- Opens the bag compartment of a robot vacuum's emptying base, and must close it airtight.
- Datum: the hinge axis, mid-width; distances forward, left (+, as seen by someone in front of the base) and up.
- Housing below: top face at −3.2, from 3 behind to 153 forward, ±156 wide, corners 16.
- Hinge: 2 mm pins from ±85 to ±115, held in housing knuckles 14 wide at ±100. Opens by 95°.
- Opening to seal: 11 to 135 forward, −101 to 145.5 across. A foam ring 6.4 thick lies round it, from 1.6 inside its edge to 4.6 outside, and wants about 30% squeeze.
- The bag's top is at −21, and that of its card collar at −15.
- Magnets in the housing, 6 × 5, flush with its top at 144.6 forward, ±75.
- A silicone pull tab, 50 wide, leaves at the front's middle. Two 2.2 screws hold it from below at 144 forward, ±16; the housing's top has a gap for it there, 140 to 149.5 forward and ±25.6 wide.
- At most 40 above the housing.
- A blocked fan pulls the lid down with 18 kPa, about 600 N.
- 500,000 a year, in view in the living room.

Six hundred newtons on a flat lid is the main problem. A plain 2.5 mm ABS plate would sag by several millimetres across the opening. Nine ribs, 12 mm deep and 28 apart, hang into the compartment and run front to back. Each strip then carries 0.5 N/mm over some 134 mm, which gives about 15 MPa and 1 mm of sag. The ribs end 10 mm above the bag, and 4.5 mm above the top of its card collar.

The underside lies 4.5 mm above the housing, which squeezes the foam by 30%. Low lands just outside the foam end 0.2 mm above the housing and stop the lid once it has sunk that far, so suction can't crush the foam. Magnets in two bosses face those in the housing.

The lid is injection moulded, with a 2.2 mm skirt round the front and sides and a 1 mm rounding on top. The rear has no skirt, so that it can swing. A lug on each side of both housing knuckles takes the pins, with 0.15 mm of play.

CAD program (CadQuery, mm):

```python
"""Lid. It opens until its rear edge meets the housing.

The hinge axis lies at x = 244, z = 329.2; forward is -x, and the brief's left is +y.
"""

import cadquery as cq

SHORT_DRAFT, SHUT_OFF = 1, 5  # the last where one half of a mould closes on the other
WALL = 2
SMALL_PILOT = 1.75
RUN, GLUE = 0.15, 0.1  # play of a moulded bore on its pin, and of a glued seat
LID_WALL = 2.5
HOUSING = (91, 247, -156, 156)
HOUSING_TOP = 326
HOUSING_CORNER = 16
DOCK_HEIGHT = 333
TAB_W = 50
TUB = (106, 236, -104, 28)
HINGE = (244, 329.2)
HINGE_Y = 100
KNUCKLE_W = 14
MAGNETS, MAGNET, LID_STOP_Z = [(99.4, 75), (99.4, -75)], (6, 5), 326.2  # they hold the lid down on its gasket
LID_RIBS = range(-84, 141, 28)
LID_RIB_H = 12
TAB_SCREWS, TAB_Z, TAB_SEAT = [(100, 16), (100, -16)], 326.6, 324.4


def rounded(x0, x1, y0, y1, r, z):
    """A rectangle with rounded corners, ready to be extruded from height z."""
    plan = cq.Sketch().rect(x1 - x0, y1 - y0).vertices().fillet(r)
    return cq.Workplane(origin=((x0 + x1) / 2, (y0 + y1) / 2, z)).placeSketch(plan)


def housing_plan(z, by=0):
    x0, x1, y0, y1 = HOUSING
    return rounded(x0 + by, x1 - by, y0 + by, y1 - by, HOUSING_CORNER - by, z)


def well_plan(z, grow=0):
    x0, x1, y0, _ = TUB
    return rounded(x0 - grow, x1 + grow, y0 - grow, 148.5 + grow, 10 + grow, z)


def lid_relief():
    """The lid has no rear wall, so that it can swing."""
    x0, x1 = HINGE[0] - 2.9, 300
    return (
        cq.Workplane(origin=((x0 + x1) / 2, 0, HOUSING_TOP))
        .rect(x1 - x0, 400)
        .extrude(DOCK_HEIGHT - LID_WALL - HOUSING_TOP, taper=SHUT_OFF)
    )


(x, z), under = HINGE, DOCK_HEIGHT - LID_WALL
rim = HOUSING_TOP + 0.5
inside = cq.Workplane(origin=(0, 0, under))

part = housing_plan(rim).extrude(DOCK_HEIGHT - rim, taper=SHORT_DRAFT).faces(">Z").edges().fillet(1)
part = part.cut(housing_plan(rim, 2.2).extrude(under - rim, taper=SHORT_DRAFT))
part = part.cut(lid_relief())
part = part.cut(
    cq.Workplane(origin=(90, 0, HOUSING_TOP))
    .rect(10, TAB_W + 0.6)
    .extrude(TAB_Z + WALL - HOUSING_TOP)
)

gap = KNUCKLE_W / 2 + 0.3
reach = gap + KNUCKLE_W / 2
knuckles = (
    cq.Workplane("XZ", origin=(0, reach, 0))
    .polyline([(x - 4, under + 1), (x - 2.6, z - 2.6), (x + 2.5, z - 2.6), (x + 2.6, under + 1)])
    .close()
    .extrude(2 * reach)
    .edges("|Y and <Z")
    .fillet(2.4)
    .cut(cq.Workplane(origin=(x, 0, z)).box(20, 2 * gap, 20))
)
for s in (1, -1):
    part = part.union(knuckles.translate((0, s * HINGE_Y, 0)))

drop = LID_STOP_Z - under
land = (
    well_plan(under, 3.4)
    .extrude(drop, taper=SHORT_DRAFT)
    .cut(well_plan(under, 2).extrude(drop, taper=-SHORT_DRAFT))
    .cut(inside.center(100, 0).rect(20, 56).extrude(drop, taper=-SHORT_DRAFT))
    .cut(
        inside.pushPoints([(240, HINGE_Y), (240, -HINGE_Y)])
        .rect(20, 32)
        .extrude(drop, taper=-SHORT_DRAFT)
    )
)
part = part.union(land)  # suction draws it down on these
part = part.union(inside.pushPoints(MAGNETS).circle((MAGNET[0] + 2.8) / 2).extrude(drop, taper=SHORT_DRAFT))
part = part.cut(
    cq.Workplane(origin=(0, 0, LID_STOP_Z))
    .pushPoints(MAGNETS)
    .circle((MAGNET[0] + GLUE) / 2)
    .extrude(MAGNET[1])
)

part = part.cut(
    inside.pushPoints([((x - 7 + 260) / 2, s * HINGE_Y) for s in (1, -1)])
    .rect(260 - (x - 7), 2 * gap)
    .extrude(LID_WALL)
)
part = part.cut(cq.Workplane("XZ", origin=(x, 120, z)).circle((2 + RUN) / 2).extrude(240))

part = part.union(
    inside.pushPoints(TAB_SCREWS).circle(5.6 / 2).extrude(TAB_SEAT + WALL - under, taper=SHORT_DRAFT)
)
part = part.cut(
    cq.Workplane(origin=(0, 0, TAB_SEAT + WALL))
    .pushPoints(TAB_SCREWS)
    .circle(SMALL_PILOT / 2)
    .extrude(DOCK_HEIGHT - 1.4 - TAB_SEAT - WALL)
)
part = part.union(
    inside.pushPoints([(171, y) for y in LID_RIBS])
    .rect(119, 1.6)
    .extrude(-LID_RIB_H, taper=SHORT_DRAFT)
)

result = part
```
